Our robot insect sees with a light sensor on each side of its head. I need the shade around it, which keeps out light from the side and also makes the sensor look like a bulging eye, at most 14 mm across.

Datum is the tip of the lens, with distances measured backward along its axis. The lens body is 3 mm in diameter and 5.2 long. A shrink sleeve, 4.3 mm outside, covers it from 2.7 to 7.7 mm behind the tip. The tip itself must look out freely. The whole eye stands on two 0.6 mm wires, so the shade has to be light and go on with a gentle push, without glue, and pupils should be able to take it off again. There are two per robot, which makes 2,000 a year, all used indoors.

Push-on without glue, on thin wires, calls for something that stretches: black silicone. A 4 mm bore on the 4.3 mm sleeve grips by itself. The shade is 5 mm long and sits with its face 0.6 mm behind the lens tip, so it holds the last 2.9 mm of it on the sleeve and surrounds the lens in front.

Outside it is 11.6 mm across. Each face swells from a thin rim, 0.3 mm thick, towards the bore, which gives the bulging look with little weight. A groove, 1 mm wide, runs round the middle down to 7.5 mm diameter. Both ends are alike, so it can go on either way.

The groove would lock the part in a mould that opened along the bore. The mould therefore parts in two halves along the axis, round a pin that forms the bore.

The part in FreeCAD (millimetres):

```python
"""Eye shade. The bore runs along z; z = 0 is the middle of the shade, 3.1 mm behind the tip of the lens."""

import FreeCAD as App
import Part
from FreeCAD import Vector

SLEEVE_BORE = 4
SHADE_D, SHADE_HIGH, SHADE_WAIST, SHADE_GAP = 11.6, 5, 7.5, 1

bore, rim, lip = SLEEVE_BORE / 2, SHADE_D / 2, SHADE_GAP / 2
waist, top = SHADE_WAIST / 2, SHADE_HIGH / 2


def below(p):
    return Vector(p.x, p.y, -p.z)


# The domed faces bulge outwards by 0.3 from the chord
start = Vector(rim, 0, lip + 0.3)
end = Vector(bore + 0.5, 0, top)
chord = end - start
bulge = (start + end) * 0.5 + Vector(chord.z, 0, -chord.x) * (0.3 / chord.Length)

outside = Part.makePolygon([
    below(start),
    Vector(rim, 0, -lip),
    Vector(waist, 0, -lip),
    Vector(waist, 0, lip),
    Vector(rim, 0, lip),
    start,
])
upper_arc = Part.Arc(start, bulge, end).toShape()
inside = Part.makePolygon([
    end,
    Vector(bore, 0, top),
    Vector(bore, 0, -top),
    below(end),
])
lower_arc = Part.Arc(below(end), below(bulge), below(start)).toShape()

profile = Part.Face(Part.Wire(outside.Edges + [upper_arc] + inside.Edges + [lower_arc]))
shade = profile.revolve(Vector(0, 0, 0), Vector(0, 0, 1), 360)

result = shade
Part.show(result)
```
